The pedal crankshaft of a bed trainer turns at up to 60 rpm in two ball bearings. This part houses them. Positions run along the shaft from the outer face of the first plate.

- Bearings: 17 × 35 × 10 mm, sealed. The first one's outer side must lie at -4.5, where a belt pulley's boss meets its inner ring.
- Two steel plates, 4.76 mm thick, carry the part: one at 0 to 4.8, the other at 51.1 to 55.8. Their holes are cut to suit.
- The plastic housing's wall begins at 69.5, and a 1 mm retaining ring on the shaft must fit before it.
- A sensor's nut leaves a radius of 30 mm round the shaft.
- Each bearing may load it with 2 kN at peak torque.
- The two bearings must be in line. 1,000 a year.

The pedals overhang the bearings, so I set these well apart, one at each plate. The tube runs from -4.5 to 60.5, 65 mm in all, and passes through both plates, so each bearing sits close to a plate. Beyond it 9 mm remain for the retaining ring.

It is turned from S235 tube to 44.45 mm outside, well inside the sensor's limit, with 4.7 mm of wall round the bearings. S235 welds easily to both plates.

Welding would distort finished seats, so they are left small and bored afterwards, in line: 35.02 mm, a sliding fit in which retaining compound holds the outer rings. Each seat is 10.1 mm deep and ends at a shoulder 2 mm high. The extra 0.1 at each end lets the rings find their place without being squeezed against the shoulders.

The model, in build123d:

```python
"""Crank tube. z = 0 is its first end, 4.5 outside the first plate's outer face (-4.5 in the brief); z rises toward the second plate."""

import math
from build123d import *

RING_PLAY = 0.02
BEARING_Y = -27  # the tube's first end; this and the next, its other end, count from the housing's middle
CRANK_BEARING_Y = 38
CRANK_TUBE_D = 44.45
END_FLOAT = 0.2  # between the outer rings and their shoulders


def sin(degrees):
    return math.sin(math.radians(degrees))


def tan(degrees):
    return math.tan(math.radians(degrees))


def outline(*corners):
    """A face through corners (x, y); a third number rounds the corner, or chamfers it if negative."""
    points, ends = [Vector(*c[:2]) for c in corners], []
    for k, (corner, point) in enumerate(zip(corners, points)):
        size = corner[2] if len(corner) > 2 else 0
        back, on = (points[k - 1] - point).normalized(), (points[(k + 1) % len(points)] - point).normalized()
        half = back.get_angle(on) / 2
        reach = size / tan(half) if size > 0 else -size
        crown = point + (back + on).normalized() * (size / sin(half) - size) if size > 0 else None
        ends.append((point + back * reach, crown, point + on * reach))
    edges = []
    for (start, crown, end), following in zip(ends, ends[1:] + ends[:1]):
        if crown is not None:
            edges.append(Edge.make_three_point_arc(start, crown, end))
        elif (end - start).length > 1e-6:
            edges.append(Edge.make_line(start, end))
        if (following[0] - end).length > 1e-6:
            edges.append(Edge.make_line(end, following[0]))
    face = Face(Wire(edges))
    return face if face.normal_at().Z > 0 else -face


def spin(*corners, mode=Mode.ADD):
    """Revolves corners (radius, z) about z."""
    revolve(Plane.XZ * outline(*corners), Axis.Z, mode=mode)


diameter = CRANK_TUBE_D
length = CRANK_BEARING_Y - BEARING_Y
seat = 35
width = 10

r, s, width = diameter / 2, (seat + RING_PLAY) / 2, width + END_FLOAT / 2
with BuildPart() as part:
    spin((s, 0, -0.5), (r, 0, -0.5), (r, length, -0.5), (s, length, -0.5), (s, length - width), (s - 2, length - width), (s - 2, width), (s, width))

result = part.part
```
